- Keeps a pallet shuttle's lift plate in place sideways while other parts raise and carry it.
- Heights count from the foot of a fixed guide block, which is 70 high and holds two dry bushes, bore 20, 25 long, 68 apart over their outer ends.
- The plate's steel beam is 25 thick. Its underside is at 70 when down and 110 when up, and has a seat Ø22, 3 deep.
- Upward travel must end 2 mm past the top position, against the block's foot.
- Under load the beam slopes by up to 0.004 rad here; that must not jam the guide. Each beam has two such guides, 616 apart, and slopes opposite ways at them.
- Side load 0.8 kN at the beam's underside, in a quick stop.
- 1,200 a year. The beam must come off from above.

Slope and side load pull opposite ways: a close fit guides well, but jams when the beam bends. Over 68 mm of bushes, 0.004 rad needs 0.27 mm, and a column of 19.7, with 0.3 of play, would do if it were free to shift sideways.

It isn't: two columns are clamped to one beam, and swing apart about the middle of its thickness. At the lower bush's far end, 121.5 below, each moves 121.5 x 0.004 = 0.49 mm, where a column of 19.7 has only 0.15 each way and binds. So I turn it to 18.8, which gives 0.6 each way. It is centred with 0.5 mm strips in the bushes while its upper screw is tightened; they leave it at most 0.1 off the middle, and so 0.5 to swing.

With the beam level, bending is highest in the upper bush, whose middle is 53.5 below the beam: 800 x 53.5 / 652 = 66 MPa. With the beam sloping, the column touches only the lower bush's far end, 109 below the beam, and may take the whole side load alone. It then bends most right under the beam, where the tapped hole and the spanner flats (see below) leave a section modulus of 530 mm³: 800 x 109 / 530 = 165 MPa. Plain C45, turned on a centre, then chucked again to face and tap the other end, yields above 300 MPa and is enough.

The length is 115. Fully up, the column's top sits 3 mm inside the beam's seat and its lower end stands 2 mm below the block. A heavy washer screwed under that end forms the stop. Both ends are tapped M10, 22 deep, the upper one for a screw down through the beam. The Ø22 seat is wider than the column, so the strips, not the seat, set the column's line in the bushes before that screw is tightened.

A plain round column could turn with the upper screw, and then the beam couldn't be taken off from above. So it has two flats 16 across and 12 high, right under the beam, where a spanner holds them with the plate up. They dip into the upper bush when the plate is down, so their lower edges have a lead-in of 0.5, and all their edges are rounded with emery cloth.

CAD program (CadQuery, mm):

```python
"""Lift column. z = 0 is its lower end, 2 below the block's foot when the plate is up.

WALL_TOP, BEAM_LOW and COLUMN_LOW count from the rail that the shuttle runs on, 67 below the block's foot.
"""

import math
import cadquery as cq

PITCH = {3: 0.5, 4: 0.7, 5: 0.8, 6: 1, 8: 1.25, 10: 1.5, 12: 1.75}
TAP_DRILL = {3: 2.5, 4: 3.3, 5: 4.2, 6: 5, 8: 6.8, 10: 8.5, 12: 10.2}
WALL_TOP = 137
OVERRUN = 2
COLUMN_D = 20
LIFT = 40
BEAM_LOW = WALL_TOP + LIFT
COLUMN_RECESS = 3
COLUMN_PLAY = 1.2  # in the bushes; a beam's two columns swing apart when it bends
FLATS_AF, FLATS_H = 16, 12  # for a spanner, right under the beam
LEAD_IN = 0.5
COLUMN_BLOCK = (60, 30, 70)


def tap(body, face, m, depth):
    """Blind thread in the middle of an end face, drilled three pitches deeper."""
    return (
        body.faces(face)
        .workplane(origin=(0, 0, 0))
        .cboreHole(TAP_DRILL[m], m, depth, depth + math.ceil(3 * PITCH[m]))
    )


COLUMN_LOW = WALL_TOP - COLUMN_BLOCK[2] - OVERRUN

r, length = (COLUMN_D - COLUMN_PLAY) / 2, BEAM_LOW + COLUMN_RECESS - COLUMN_LOW
flats_top, inside = length - COLUMN_RECESS, FLATS_AF / 2 - 1
flats_low = flats_top - FLATS_H

# what is cut away; the lower edges get a lead-in, and all are rounded with emery cloth, as they dip into the upper bush
flats = (
    cq.Workplane("XZ")
    .polyline([
        (inside, flats_low),
        (r - LEAD_IN, flats_low),
        (r + 1, flats_low - LEAD_IN - 1),
        (r + 1, flats_top),
        (inside, flats_top),
    ])
    .close()
    .revolve(360, (0, 0), (0, 1))
    .cut(cq.Workplane("XY").box(FLATS_AF, 3 * r, 3 * length))
)

column = (
    cq.Workplane("XY")
    .circle(r)
    .extrude(length)
    .faces("<Z").edges().chamfer(1)
    .faces(">Z").edges().chamfer(0.5)
    .cut(flats)
)
for end in (">Z", "<Z"):
    column = tap(column, end, 10, 22)

result = column
```
